- Covers and stiffens the cut edge of a mesh drum's wall beside its doorway, gives the door a seat, and gives the door's latch an edge to catch.
- Datum: the mesh's cut edge, at mid-length.
- Mesh: 0.4 mm stainless, inside radius 58 mm, diamond openings 6.7 mm along the drum and 3.3 mm round it, at 8 mm pitch along. One row is centred 4.25 mm from the cut edge, its nearest openings 4 mm to each side of mid-length.
- End walls: inner faces 151 mm apart. Their rims, outside the mesh, are 155 mm apart.
- Door: its edge rests on the outside, beside the cut edge.
- Latch: a sprung hook, 12.2 mm wide, drops past an edge 20 mm from the datum, away from the doorway, at 61.5 mm from the drum's axis. It pushes that edge back toward the doorway with up to 9.4 N.
- 250 °C, fat, dishwasher; 100,000 a year.

I fold a 0.6 mm strip of stainless 304, 8 mm wide, in a progressive die and leave it open; on the drum it is pinched shut over the mesh, staked and spot welded. The legs close to 0.54 mm: 0.4 mm of mesh plus 0.14 mm for its curve across the flat strip.

A folded strip alone is an open U and twists easily. Eighteen stakes of 2.5 mm, at the mesh's own 8 mm pitch, pass through a row of diamonds, which would take a 3 mm circle, and tie the legs into a box. The outer leg stops 0.05 mm short of each rim. The inner leg ends in a 6 mm wide tab that lies on each end wall for welding.

The catch edge is a tongue on the outer leg, 18 mm wide with 2 mm corners, so its straight part covers the hook. It runs on straight while the wall curves away, and so stands about 2.5 mm clear of the mesh with no extra bend. The hook pushes almost along it, so 0.6 mm is ample.

The part in CadQuery (millimetres):

```python
"""Latch rail: a strip folded over the mesh's cut edge, with the keeper, which the latch catches, on its outer leg.

The origin is at mid-length, under the middle of the 8 mm wide outer leg. The cut edge, the brief's datum, lies at y = -2.5;
+y points away from the doorway, and +z away from the drum's axis.
"""

from math import pi, sqrt
import cadquery as cq

DRUM_L = 163
CORNER = 1  # cut corners of the sheet pieces
WALL_R = 58  # inside of the mesh, where it lies on the caps
CAP_H = 6
RIM_W = 4
FLOOR_X = DRUM_L / 2 - CAP_H
MESH_T = 0.4
LONG_WAY = 8
RAIL_R = WALL_R + MESH_T
FRAME_T = 0.6
RAIL_W = 8
RAIL_TAB_W, RAIL_TAB_L, RAIL_PLAY = 6, 7, 0.1  # the outer leg ends at the rims, the inner one in a tab on each cap's floor
RAIL_L, RAIL_FOLD_L = DRUM_L - 2 * RIM_W - RAIL_PLAY, 2 * FLOOR_X - 4 * FRAME_T - RAIL_PLAY
RAIL_GAP = RAIL_R - sqrt(WALL_R**2 - (RAIL_W / 2) ** 2)  # pinched until both legs bear on the curved mesh
STAKE_D, STAKE_AT, STAKES = 2.5, 1.6, 18  # the legs are staked together through a row of diamonds, and welded there to a box
KEEPER_W, KEEPER_L, KEEPER_CORNER = 18, 17.5, 2  # it runs on straight from the rail, so that its edge stands clear of the wall


def make_hinge_rail(gap=RAIL_GAP):
    """Its outer leg lies on z = 0; the mesh enters the fold from +y."""
    rail = cq.Workplane("XY").box(RAIL_L, RAIL_W, FRAME_T, centered=(True, True, False))

    back = -RAIL_W / 2
    mouth = back + RAIL_W - pi * (gap - RAIL_GAP) / 2
    fold = (
        cq.Workplane("YZ")
        .moveTo(back, FRAME_T)
        .threePointArc((back - gap / 2 - FRAME_T, -gap / 2), (back, -gap - FRAME_T))
        .lineTo(mouth, -gap - FRAME_T)
        .lineTo(mouth, -gap)
        .lineTo(back, -gap)
        .threePointArc((back - gap / 2, -gap / 2), (back, 0))
        .close()
        .extrude(RAIL_FOLD_L / 2, both=True)
    )

    # each tab turns down from the end of the inner leg
    root_x, root_z = RAIL_FOLD_L / 2, -gap - 2 * FRAME_T
    outer, inner = 2 * FRAME_T, FRAME_T
    tab = (
        cq.Workplane("XZ", origin=(0, mouth, 0))
        .moveTo(root_x, root_z + outer)
        .threePointArc(
            (root_x + outer * sqrt(0.5), root_z + outer * sqrt(0.5)),
            (root_x + outer, root_z),
        )
        .lineTo(root_x + outer, -gap - RAIL_TAB_L)
        .lineTo(root_x + inner, -gap - RAIL_TAB_L)
        .lineTo(root_x + inner, root_z)
        .threePointArc(
            (root_x + inner * sqrt(0.5), root_z + inner * sqrt(0.5)),
            (root_x, root_z + inner),
        )
        .close()
        .extrude(RAIL_TAB_W)
        .edges("|X")
        .edges("<Z")
        .fillet(CORNER)
    )
    rail = rail.union(fold).union(tab).union(tab.mirror("YZ"))

    if gap == RAIL_GAP:
        stakes = (
            cq.Workplane("XY", origin=(0, STAKE_AT, 0))
            .rarray(LONG_WAY, 1, STAKES, 1)
            .circle(STAKE_D / 2)
            .extrude(-gap)
        )
        rail = rail.union(stakes)
    return rail


keeper = (
    cq.Workplane("XY")
    .box(KEEPER_W, KEEPER_L, FRAME_T, centered=(True, False, False))
    .edges("|Z")
    .edges(">Y")
    .fillet(KEEPER_CORNER)
)

result = make_hinge_rail().union(keeper)
```
